- Top plate of a palletizing robot's base; it ties the frame together and carries column and cabinet. 200 a year.
- Datum: the robot's turning axis, +x to the rear; sizes in mm.
- Frame below: 50 wide beams centred at x -780, -329, -61, 104, 372 and 770. Outer walls at y ±400, and at ±660 from x -805 to -555; rear end at x 795. M8 threads in the front beam's top at y 0, ±137 and ±381, and in the next beam's at y ±346, all on the beams' centre lines.
- Column foot, 20 thick: M10 x 30 screws at x ±30 and ±90, y ±128. Moment 1,560 N m.
- Cabinet: M5 screws at x -247, -112, -80, 112, 144, 440, 745, y ±185, and at (-305, 0), (785, 0).
- Levelling feet below at (-608, ±607), (9, ±347), (700, ±347), locked from above with a 24 mm socket.
- M20 x 1.5 cable gland at (480, 0).
- Sensor leads rise at (-433, 0) through a 140 x 128 lid with M4 screws 116 x 102 apart.

The column decides the thickness. Its worst screw, at a corner, sees 1,560 x √((0.09 / 0.036)² + (0.128 / 0.131)²) = 4.2 kN, and most nuts under the plate would run into the beams. So the deck is 12 mm S235 and is tapped itself; the M10 screws get 10 mm of thread. The plate weighs about 130 kg, which also helps against tipping.

One laser-cut T follows the frame's walls, so there is no seam across the deck. Column, cabinet, lid and gland all screw into threads made in a drilling jig. Six Ø36 holes let the socket down to the feet. The lead opening is 90 x 78, which leaves the lid 25 mm of land all round.

Seven countersunk M8 holes, five over the front beam and two over the next, draw the plate down flat for welding. It is coated after welding.

The model, in CadQuery:

```python
"""Deck."""

import cadquery as cq

CLEAR = {2: 2.4, 3: 3.4, 4: 4.5, 5: 5.5, 6: 6.6, 8: 9, 10: 11, 12: 13.5}
SINK = 2.24  # head of an ISO 10642 screw, in diameters
BASE_FRONT = -805
BASE_REAR = 795
BASE_HALF = 400
WING_REAR, WING_HALF = -555, 660
DECK_T = 12
SKIRT_T = 8
BEAM_W = 50
FORK_X = (-195, 238)
FORK_WIDE = 218
BEAM_X = (*(x + s * (FORK_WIDE + BEAM_W) / 2 for x in FORK_X for s in (-1, 1)), BASE_REAR - BEAM_W / 2)
DUCT_Y = 0
RISER_X = 480
GLAND_M = 20
PAD = 90
SPANNER_HOLE = 36
HATCH_X = -433
HATCH_L = 140
HATCH_W = 128
HATCH_HOLES = (116, 102)
COLUMN_BOLTS = [(x, y) for x in (-90, -30, 30, 90) for y in (-128, 128)]
CAB_FRONT = -295
CAB_REAR = 775
CAB_HALF = 175
PLINTH_SCREWS = [*((x, s * (CAB_HALF + 10)) for x in (-247, -112, -80, 112, 144, 440, 745) for s in (-1, 1)), (CAB_FRONT - 10, 0), (CAB_REAR + 10, 0)]


def grid(a, b):
    return [(x * a / 2, y * b / 2) for x in (-1, 1) for y in (-1, 1)]


FRONT_BEAM_X = BASE_FRONT + BEAM_W / 2
DECK_SCREWS = [*((FRONT_BEAM_X, y) for y in (-381, -137, 0, 137, 381)), (BEAM_X[0], -346), (BEAM_X[0], 346)]
HATCH_SCREWS = [(HATCH_X + x, y) for x, y in grid(*HATCH_HOLES)]
FEET = [(x, s * y) for s in (-1, 1) for x, y in ((WING_REAR - SKIRT_T - PAD / 2, WING_HALF - SKIRT_T - PAD / 2), (BEAM_X[1] + (BEAM_W + PAD) / 2, BASE_HALF - SKIRT_T - PAD / 2),
                                                 (BEAM_X[4] - (BEAM_W + PAD) / 2, BASE_HALF - SKIRT_T - PAD / 2))]

half = [(BASE_FRONT, -WING_HALF), (WING_REAR, -WING_HALF), (WING_REAR, -BASE_HALF), (BASE_REAR, -BASE_HALF)]

hatch = (
    cq.Workplane("XY")
    .box(HATCH_L - 50, HATCH_W - 50, DECK_T, centered=(True, True, False))
    .edges("|Z").fillet(8)
    .translate((HATCH_X, 0, 0))
)

result = (
    cq.Workplane("XY")
    .polyline(half + [(x, -y) for x, y in half[::-1]]).close()
    .extrude(DECK_T)
    .edges("|Z and (<X or >X or <Y or >Y)").fillet(2)
    .cut(hatch)
    .faces(">Z").workplane(origin=(0, 0, DECK_T))
    .pushPoints(FEET).hole(SPANNER_HOLE)
    # Tapped holes, threaded right through
    .pushPoints(COLUMN_BOLTS).hole(10)
    .pushPoints(PLINTH_SCREWS).hole(5)
    .pushPoints(HATCH_SCREWS).hole(4)
    .pushPoints([(RISER_X, DUCT_Y)]).hole(GLAND_M)
    .pushPoints(DECK_SCREWS).cskHole(CLEAR[8], SINK * 8, 90)
)
```
